Design the cutting blade of a robotic lawn mower that mows a strip 360 mm wide.

- It bolts under a round hub of 50 mm diameter. The hub has a centring spigot, 10 mm in diameter and 4 mm long, and four M5 threads at 15.5 mm radius, 90° apart.
- Speed is 2,800 rpm. The motor gives 0.5 N·m, and 1.4 N·m at its peak.
- The blade must stop within 2 s, so its inertia should stay below 0.005 kg·m².
- It should cut in either direction of rotation.
- It meets wet grass, twigs and now and then a stone, and must not shatter.
- Dealers replace it with hand tools.
- One per mower, 2,500 a year, plus spares.

A stone must bend the blade, not break it, and wet grass must not rust it. Hard-rolled 301 spring steel does both. The blank is laser-cut from 2 mm sheet, and only the edges are ground.

Four arms taper to 11 mm at the tips, which keeps mass away from the rim. The inertia comes to about 0.004 kg·m². Rounded hollows of 18 mm radius join the arms, and the middle stays wider than the 50 mm hub.

At 2,800 rpm one arm pulls with about 630 N at 60 mm radius, where it is about 66 mm wide. That is only 5 MPa, so strikes matter, not speed.

Both edges of each arm are bevelled at 30° from below, over the outer 85 mm, so the blade cuts either way round. A 0.3 mm land keeps the edge from chipping. The 10.2 mm bore centres it, and the four 5.5 mm holes only clamp.

The part in FreeCAD (millimetres):

```python
"""Blade."""

import math
import FreeCAD as App
import Part
from FreeCAD import Vector

BLADE_T = 2
CLEAR5 = 5.5
Z = Vector(0, 0, 1)


def polar(r, count, start=0):
    return [Vector(r * math.cos(a), r * math.sin(a), 0) for a in (math.radians(start + 360 * k / count) for k in range(count))]


def bends(corners):
    """Start, middle and end of each corner's arc."""
    points = [point for point, r in corners]
    arcs = []
    for k, (tip, r) in enumerate(corners):
        if not r:
            arcs.append((tip, None, tip))
            continue
        a, b = (tip - points[k - 1]).normalize(), (points[(k + 1) % len(points)] - tip).normalize()
        turn = a.getAngle(b)
        leg = r * math.tan(turn / 2)
        arcs.append((tip - a * leg, tip + (b - a).normalize() * (r / math.cos(turn / 2) - r), tip + b * leg))
    return arcs


def outline(corners):
    """A face through corners (point, radius)."""
    arcs, edges = bends(corners), []
    for (start, middle, end), following in zip(arcs, arcs[1:] + arcs[:1]):
        if middle is not None:
            edges.append(Part.Arc(start, middle, end).toShape())
        edges.append(Part.LineSegment(end, following[0]).toShape())
    return Part.Face(Part.Wire(edges))


BLADE_R, BLADE_TIP, BLADE_WAIST, BLADE_HOLES, SPIGOT_D = 180, 5.5, 54, polar(15.5, 4), 10
BLADE = [(App.Rotation(Z, 90 * k).multVec(point), r) for k in range(4) for point, r in
         ((Vector(BLADE_R, -BLADE_TIP, 0), 0), (Vector(BLADE_R, BLADE_TIP, 0), 0), (polar(BLADE_WAIST, 1, 45)[0], 18))]
BEVEL, BEVEL_LAND, BEVEL_FROM, BEVEL_RUN_OUT = 30, 0.3, 95, 0.5  # both edges of each arm are ground, over BLADE_R - BEVEL_FROM along the edge from the tip


def blade_edges():
    """Start and end of each cutting edge, with the metal on its left."""
    tip, waist = Vector(BLADE_R, BLADE_TIP, 0), polar(BLADE_WAIST, 1, 45)[0]
    along = (waist - tip).normalize()
    outer, inner = tip - along * 4, tip + along * (BLADE_R - BEVEL_FROM)
    edges = [(outer, inner), (Vector(inner.x, -inner.y, 0), Vector(outer.x, -outer.y, 0))]
    return [tuple(App.Rotation(Z, 90 * k).multVec(p) for p in edge) for k in range(4) for edge in edges]


high = BLADE_T - BEVEL_LAND
blade = outline(BLADE).extrude(Vector(0, 0, BLADE_T))

cutters = [Part.makeCylinder(SPIGOT_D / 2 + 0.1, BLADE_T + 2, Vector(0, 0, -1))]
for hole in BLADE_HOLES:
    cutters.append(Part.makeCylinder(CLEAR5 / 2, BLADE_T + 2, hole - Z))
blade = blade.cut(cutters)

for start, end in blade_edges():
    along = (end - start).normalize()
    left = Z.cross(along)
    wedge = [(-1, 0), (high / math.tan(math.radians(BEVEL)), 0), (0, high), (-1, high)]
    points = [start - along * BEVEL_RUN_OUT + left * x + Z * y for x, y in wedge]
    profile = Part.Face(Part.makePolygon(points + points[:1]))
    blade = blade.cut(profile.extrude(along * ((end - start).Length + 2 * BEVEL_RUN_OUT)))

result = blade.removeSplitter()
Part.show(result)
```
